Design the punch that drives 3 mm self-piercing rivets with up to 30 kN, one every 3 seconds. Its rear end stands on the floor of a holder, in a bore of 12.8 mm, and that floor is the datum. A nut with an 8 mm bore clamps it from 5 to 23 mm. At home its tip must be at 79 mm. A guide with a bore of 5.7 mm then covers it from 58 to 75 mm, and during setting this guide moves back by up to 29 mm, 27 of them in normal work. In front of the guide, the bore of the rivet receiver steadies the tip. Fitters change the punch by hand on the robot. We fit 400 a year.

The guide's bore sets the tip at 5.66 mm. At 30 kN that is 1,190 MPa, so the punch is O1 tool steel, hardened and ground. It is turned in short lengths close to the collet, since so thin a piece would bend under the tool.

The head is 12.76 mm across and 5 mm high, and spreads the force over the holder's floor. Behind the tip the shank is 7.96 mm, as thick as the nut allows. It tapers over 3 mm and ends at 28 mm, because the guide comes back to 29 mm. The taper also avoids a sharp step.

At the end of the working stroke 31 mm stand out of the guide. As a free column that length would buckle at about 27 kN, so the punch depends on the receiver's bore to steady it.

The model, in CadQuery:

```python
"""Punch."""

import cadquery as cq

SLIP = 0.04
PUNCH_Z, PUNCH_HEAD_D, PUNCH_HEAD_T, PUNCH_SHANK_D, PUNCH_NECK_Z, PUNCH_TAPER_L = 641, 12.8, 5, 8, 666, 3
PUNCH_D, PUNCH_END_Z = 5.7, 720
HEAD_CHAMFER = 0.3

head_r = (PUNCH_HEAD_D - SLIP) / 2
shank_r = (PUNCH_SHANK_D - SLIP) / 2
punch_r = (PUNCH_D - SLIP) / 2
neck_z = PUNCH_NECK_Z - PUNCH_Z
end_z = PUNCH_END_Z - PUNCH_Z

result = (
    cq.Workplane("XZ")
    .polyline([
        (0, 0),
        (head_r - HEAD_CHAMFER, 0),
        (head_r, HEAD_CHAMFER),
        (head_r, PUNCH_HEAD_T),
        (shank_r, PUNCH_HEAD_T),
        (shank_r, neck_z),
        (punch_r, neck_z + PUNCH_TAPER_L),
        (punch_r, end_z),
        (0, end_z),
    ])
    .close()
    .revolve(360, (0, 0), (0, 1))
)
```
